Lower half of the case of a drone's 44 Wh slide-in battery, 234 g. Datum: the middle of its lower front edge; x sideways, y rearward, z up, in mm. It goes in front first.

It slides on a floor at z 0, between walls 40.7 apart. Rails along both sides begin at x ±17.6 and rise outward at 45° to z 1.4, and ribs overhead, at z 35, keep the 34.8 mm high pack down; the pack mustn't fit upside down.

Inside: three stacked pouch cells, each 35 x 79 x 10.4 with its long edges rounded to 1.5, from y 11.4 and z 1, which swell with age; an upright circuit board, 34 x 32.4 x 1, front at y 4.5, centred at z 17.4; and a plug, 18 x 6, through the front at that height, with a 21 x 9 flange at y 1.1 to 2.1. Straps run from cells to board at z 17.4, where the lid joins. An end cap follows at y 92, with 1 mm ribs at x ±10.

The pack must pass UN 38.3 and survive parcel drops. 60,000 a year.

A lithium pack wants a case that doesn't feed a fire and doesn't crack when dropped, so I mould this half in flame-retardant PC-ABS. It is a cup with 1 mm walls, 39.2 mm wide, parted at z 17.4.

The lower edges are bevelled at 45° from x ±17.3, to clear the rails by 0.2 mm. A square edge would land on them, which is what stops an upside-down pack. The front narrows by 1.5 mm a side and lifts 0.8 mm underneath, so that it finds its way in.

A 0.9 mm partition at y 9.45 keeps the cells off the board. It stops 0.6 mm below the seam to let the straps through. Pairs of ribs hold the board's edges, and the front wall, notched for the plug, bears on its flange when the pack is pulled out.

A lip 0.7 mm high gives the lid a stepped joint to cement. Two fins at the rear lap the end cap's ribs.

The part in FreeCAD (millimetres):

```python
"""Battery base, drawn in the drone's coordinates: the brief's datum lies at (0, -20, 41.2)."""

import math

import FreeCAD as App
import Part
from FreeCAD import Vector

SIDES = (1, -1)  # left, right


def centred(width, height, a=0, b=0):
    """Corners (a, b) of a rectangle."""
    w, h = width / 2, height / 2
    return [(a - w, b - h), (a + w, b - h), (a + w, b + h), (a - w, b + h)]


def pairs(*places):
    """Each place (x, y), on the left and on the right."""
    return [(side * x, y) for x, y in places for side in SIDES]


GLUE = 0.05
TRAY_Z = 41.2
KEEL_X = 17.3
BATTERY, BATTERY_Y, BATTERY_Z, BATTERY_WALL = (39.2, 92, 34.8), -20, TRAY_Z, 1
BATTERY_END_Y, POWER_Z = BATTERY_Y + BATTERY[1], BATTERY_Z + BATTERY[2] / 2
NOSE_LEAD, NOSE_RAMP, CASE_LIP = (1.5, 4), (0.8, 2.4), 0.7  # lead-in at its sides, and above and below; height of the step joint between its halves
POWER_PLUG = (18, 6)
BATTERY_BOARD, BATTERY_BOARD_Y, PARTITION_Y = (34, 32.4, 1), BATTERY_Y + 4.5, -10.55
CAP_RIB_X = 10


def tan(degrees):
    return math.tan(math.radians(degrees))


def both_sides(half):
    """A whole outline from its corners at a >= 0."""
    return [*half, *((-a, *rest) for a, *rest in reversed(half) if a)]


def inset(corners, by):
    """The outline with its edges moved inward."""
    n, points = len(corners), [Vector(c[0], c[1], 0) for c in corners]
    hand = math.copysign(1, sum(points[k - 1].cross(points[k]).z for k in range(n)))
    moved = []
    for k, corner in enumerate(corners):
        p = (points[k] - points[k - 1]).normalize()
        q = (points[(k + 1) % n] - points[k]).normalize()
        turn = hand * p.cross(q).z
        point = points[k] + (q - p) * (by / turn)
        r = corner[2] if len(corner) > 2 else 0
        moved.append((point.x, point.y, r and max(r - math.copysign(1, turn) * by, min(r, 0.3))))
    return moved


def spot(a, b, level, along):
    """The point (a, b) of a sketch that lies across the axis named, at that level on it."""
    return Vector(*{"x": (level, a, b), "y": (a, level, b), "z": (a, b, level)}[along])


def outline(corners, level, along="z"):
    """A closed wire with rounded corners, at one level."""
    n = len(corners)
    points = [spot(c[0], c[1], level, along) for c in corners]
    bends = []
    for k, corner in enumerate(corners):
        p = (points[k] - points[k - 1]).normalize()
        q = (points[(k + 1) % n] - points[k]).normalize()
        r, half = corner[2] if len(corner) > 2 else 0, p.getAngle(q) / 2
        back = r * math.tan(half)
        middle = points[k] + (q - p).normalize() * (r / math.cos(half) - r)
        bends.append((points[k] - p * back, middle, points[k] + q * back))
    edges = []
    for k, (start, middle, end) in enumerate(bends):
        if (end - start).Length > 1e-6:
            edges.append(Part.Arc(start, middle, end).toShape())
        following = bends[(k + 1) % n][0]
        if (following - end).Length > 1e-6:
            edges.append(Part.LineSegment(end, following).toShape())
    return Part.Wire(edges)


def ruled(sections, along="z"):
    """A ruled loft through (corners, level) sections."""
    return Part.makeLoft([outline(corners, level, along) for corners, level in sections], True, True)


def prism(corners, start, end, draft=0, along="z"):
    """An outline extruded from start to end; it narrows on the way by the draft."""
    if draft:
        return ruled([(corners, start), (inset(corners, abs(end - start) * tan(draft)), end)], along)
    return Part.Face(outline(corners, start, along)).extrude(spot(0, 0, end - start, along))


def battery_plan(wall=0.0):
    half, (lead, run) = BATTERY[0] / 2, NOSE_LEAD
    return inset(both_sides([(half - lead, BATTERY_Y, 1.5), (half, BATTERY_Y + run, 3), (half, BATTERY_END_Y, 1.5)]), wall)


def battery_half(wall=0.0):
    """The lower half of the battery's case, as a solid block."""
    height, plan, (drop, run) = BATTERY[2], battery_plan(wall), NOSE_RAMP
    ramp = [
        (BATTERY_Y - run, -height),
        (BATTERY_Y - run, height / 2 - 2 * drop),
        (BATTERY_Y + 2 * run, height / 2 + drop),
        (BATTERY_END_Y + 5, height / 2 + drop + 1),
        (BATTERY_END_Y + 5, -height),
    ]
    half = ruled([
        (plan, POWER_Z),
        (inset(plan, 0.2), POWER_Z - (height / 2 - wall - 0.5)),
        (inset(plan, 0.5), POWER_Z - (height / 2 - wall)),
    ])
    half = half.common(prism([(y, POWER_Z - (z - wall)) for y, z in ramp], -30, 30, along="x"))
    # bevels for the tray's rails
    rails = both_sides([(KEEL_X - 2, BATTERY_Z - 2), (KEEL_X + height, BATTERY_Z + height)])
    return half.common(prism(inset(rails, wall), BATTERY_Y, BATTERY_END_Y, along="y"))


def power_notch():
    return inset(centred(*POWER_PLUG, b=POWER_Z), -GLUE)


def battery_shell():
    floor = POWER_Z - (BATTERY[2] / 2 - 0.6)
    ribs = []
    for x, y in pairs(*((17.3, BATTERY_BOARD_Y + BATTERY_BOARD[2] / 2 + way * (BATTERY_BOARD[2] / 2 + 0.6)) for way in SIDES)):  # the protection board stands between these ribs
        ribs.append(prism(centred(4.2, 1, x, y), POWER_Z - 11, floor, -0.6))
    ribs.append(prism(centred(BATTERY[0], 0.9, b=PARTITION_Y), POWER_Z - 0.6, floor, -0.55))  # keeps the cells off the board; their straps pass at the seam
    cavity = battery_half(BATTERY_WALL)
    for rib in ribs:
        cavity = cavity.cut(rib)
    shell = battery_half().cut(cavity)
    for x in (CAP_RIB_X - 1.1, 1.1 - CAP_RIB_X):  # fins that locate the cap and lap its ribs
        shell = shell.fuse(prism(centred(1.1, 4, x, BATTERY_END_Y + 1.4), POWER_Z, floor + 1.2, 0.55))
    return shell.removeSplitter()


def make_battery_base():
    # lip of the step joint
    lip = prism(battery_plan(BATTERY_WALL / 2 + 0.02), POWER_Z, POWER_Z + CASE_LIP)
    lip = lip.cut(prism(battery_plan(BATTERY_WALL), POWER_Z, POWER_Z + CASE_LIP))
    base = battery_shell().fuse(lip).removeSplitter()
    base = base.cut(prism(power_notch(), BATTERY_Y - 1, BATTERY_Y + 2, along="y"))
    return base.removeSplitter()


result = make_battery_base()
Part.show(result)
```
